- One sheet of the 80 mm stator stack in a three-phase servo motor. Datum: the shaft axis.
- Inside it turns an eight-pole rotor, 64.9 across.
- Outside: an aluminium housing, bore 115 H7, up to 100 °C in service. The stack must hold 30 N m there by grip alone.
- Winding: twelve coils, one round each tooth, 34 turns of 1.25 mm wire, laid by a needle 2.6 across. Slots are lined 0.35 thick.
- End insulators have pegs 2.3 across at radius 53.8, one on each tooth's centreline.
- A screw with a 4 mm dog point reaches in to radius 56.2 to clock the stack; it stands 7.5° off a tooth's centreline.
- The sheets are welded together from outside, and the seams may not touch the housing.
- 480,000 sheets a year.

At 480,000 a year this is work for a progressive die, in 0.5 mm M400-50A.

The outside is 115.2, so the stack has 0.2 of interference. At 100 °C the housing outgrows it by 115 x 11.4e-6 x 80 = 0.105, and it still grips.

The bore of 66 leaves 0.55 round the rotor. Slot openings of 3.2 let the 2.6 needle through. The teeth are 9 wide with parallel sides, which suits a coil wound straight onto each. The yoke is at least 5.9 deep behind the slots, except at the dog point's way, where about 4.4 is left. It carries up to 0.58 of a tooth's flux, so 5.2 matches the tooth, and only at that way is the yoke tighter.

Peg holes of 2.5 and six round weld notches lie on tooth centrelines, where the tooth backs the yoke. The notches are about 1 deep and keep the seams below the outside. A way 4.2 wide, cut in to radius 56, guides the dog point without touching its end.

CAD program (build123d, mm):

```python
"""Stator lamination."""

import math
from build123d import *

CORE_DRAFT = 2  # degrees, the default angle of lean(); nothing on this sheet uses it
STATOR_D, STATOR_BORE = 115, 66
SHRINK = 0.2  # the housing outgrows the stack by 0.105 at 100 C, so it still grips there; it is heated to 150 C to take the stack
SHEET_T = 0.5
SLOTS, STATOR_TURN = 12, 7.5
TOOTH_W, SLOT_TOP, SLOT_FLOOR, SLOT_OPENING, SLOT_R = 9, 35, 51.5, 3.2, 0.5
PEG_D = 2.5
PEG_Y = 53.8
WELD_NOTCH_D = 2
DOG_WAY_W = 4.2
DOG_WAY_R = 56


def polar(radius, angle):
    return radius * math.cos(math.radians(angle)), radius * math.sin(math.radians(angle))


def turned(point, angle):
    c, s = polar(1, angle)
    return point[0] * c - point[1] * s, point[0] * s + point[1] * c


def mirrored(points):
    """The same points across the y axis, in reverse order."""
    return [(-p[0], *p[1:]) for p in points[::-1]]


def circle_of(diameter, count, start=0):
    return [polar(diameter / 2, start + 360 * k / count) for k in range(count)]


def lean(height, angle=CORE_DRAFT):
    return height * math.tan(math.radians(angle))


def outline(points, plane=Plane.XY):
    """A face through the points; a third number rounds that corner."""
    with BuildSketch() as sketch:
        with BuildLine():
            Polyline(*[p[:2] for p in points], close=True)
        make_face()
        for x, y, radius in (p for p in points if len(p) == 3):
            fillet(sketch.vertices().sort_by_distance((x, y, 0))[0], radius)
    return plane * sketch.sketch.face()


def slot_point(x, y):
    """A slot lies about +y between parallel-sided teeth; x and y are measured on the tooth at its right."""
    return turned((-x, y), -180 / SLOTS)


def slot_ridge(y):
    return 0, y / math.cos(math.pi / SLOTS)


def slot_outline():
    """The slot with its opening into the bore."""
    gap = SLOT_OPENING / 2
    lip = (gap, slot_ridge(SLOT_TOP)[1] - lean(gap, 180 / SLOTS), SLOT_R)
    half = [(gap, STATOR_BORE / 2 - 1), lip, *[(*slot_point(TOOTH_W / 2, y), SLOT_R) for y in (SLOT_TOP, SLOT_FLOOR)]]
    return [*half, *mirrored(half)]


PEG_POINTS = circle_of(2 * PEG_Y, SLOTS)
WELD_POINTS = circle_of(STATOR_D, SLOTS // 2, 90)
DOG_WAY = [(*turned((r, side * DOG_WAY_W / 2), 270 - STATOR_TURN), 0.3) for r, side in ((DOG_WAY_R, 1), (DOG_WAY_R, -1), (DOG_WAY_R + 3, -1), (DOG_WAY_R + 3, 1))]

with BuildPart() as lamination:
    with BuildSketch():
        Circle((STATOR_D + SHRINK) / 2)
        Circle(STATOR_BORE / 2, mode=Mode.SUBTRACT)
        with PolarLocations(0, SLOTS, 180 / SLOTS):
            add(outline(slot_outline()), mode=Mode.SUBTRACT)
        with Locations(*PEG_POINTS):
            Circle(PEG_D / 2, mode=Mode.SUBTRACT)
        with Locations(*WELD_POINTS):  # the stack's weld seams lie sunk in these
            Circle(WELD_NOTCH_D / 2, mode=Mode.SUBTRACT)
        add(outline(DOG_WAY), mode=Mode.SUBTRACT)
    extrude(amount=SHEET_T)

result = lamination.part
```
